An eddy-current test coil stands on a shelf above a steel deck, and this post holds the shelf up. We build twenty machines a year, with one post in each.

From the deck's top face to the shelf's underside is 335 mm. The deck has two 10 mm holes for M8, 50 mm apart across the machine. The shelf has two holes for M6, also 50 mm apart and directly above them. The coil's axis is 90 mm to one side of that line.

No metal may come within 50 mm of the winding, which is 86 mm in diameter and begins 29 mm above the top of the post.

A gripper lowers steel balls into the coil with 2 mm clearance all round. If one lands on the rim, 27 mm from the coil's axis, it presses down with 80 N. The coil must not move by more than a fraction of that clearance.

The winding's edge is 47 mm to the side of the post's centreline and 29 mm above its top, so any post over 12.5 mm thick reaches into the 50 mm zone, and a thinner one leaves barely 2 mm of wall beside an M8 thread. That rules out metal. Acetal is stiff for a plastic, takes threads well and does not swell much with moisture.

The post is 40 x 80 mm bar, sawn a little long, milled square at both ends to 335 mm and tapped. A saw cut alone won't do: 0.2 mm out of square across the 40 mm side would put the coil's top, 414 mm above the deck, 2 mm off, which is all the ball's clearance. With each end milled square within 0.05 mm it is off by 0.6 mm at most, and the play in the deck's 10 mm holes lets us set that right. The sides stay as they come.

Stiffness sets the section. 80 N on the far side of the rim, 117 mm out, is a moment of 9.4 N m. With a modulus of 2800 MPa the top leans 9400 x 335² / (2 x 2800 x 427,000) = 0.44 mm. The coil's top, 79 mm higher, moves about 0.65 mm with it, a third of the ball's clearance. Stress is only 0.5 MPa.

The 80 mm side lies along the row of screws and leaves 15 mm of plastic beyond each one's centre. Both ends are threaded 20 mm deep, M8 below and M6 above. The deck's screws may be steel, as they are over 300 mm from the coil; the upper ones must be plastic.

The part in build123d (millimetres):

```python
"""Coil post."""

import math
from build123d import *

Z = Vector(0, 0, 1)
BOTH = (1, -1)
ON_FACE = (Align.CENTER, Align.CENTER, Align.MIN)
PITCH = {3: 0.5, 4: 0.7, 5: 0.8, 6: 1, 8: 1.25, 10: 1.5, 16: 2}
FOOT_H = 108
BASE_H = 750
BASE_TOP = FOOT_H + BASE_H
DECK_T = 12
DECK = BASE_TOP + DECK_T
END_TAP = 20
COIL_Z = 1220
COIL_POST = (40, 80)
COIL_POST_SCREW = 25
COIL_SHELF_T = 15


def spot(origin, up=Z, along=None):
    """The place whose z axis points up and whose x axis points along."""
    return Plane(origin=origin, x_dir=along, z_dir=up).location


def drilled(points, way, d, depth):
    with Locations(*[spot(p, way) for p in points]):
        Cylinder(d / 2, depth, align=ON_FACE, mode=Mode.SUBTRACT)


def tapped(points, way, d, depth):
    """Blind threads: the core hole runs three pitches past the thread."""
    drilled(points, way, d, depth)
    drilled(points, way, round(d - PITCH[d] + 0.01, 1), depth + math.ceil(3 * PITCH[d]))


COIL_POST_H = COIL_Z - COIL_SHELF_T - DECK

with BuildPart() as post:
    Box(*COIL_POST, COIL_POST_H, align=ON_FACE)
    tapped([(0, s * COIL_POST_SCREW) for s in BOTH], Z, 8, END_TAP)
    tapped([(0, s * COIL_POST_SCREW, COIL_POST_H) for s in BOTH], -Z, 6, END_TAP)

result = post.part
```
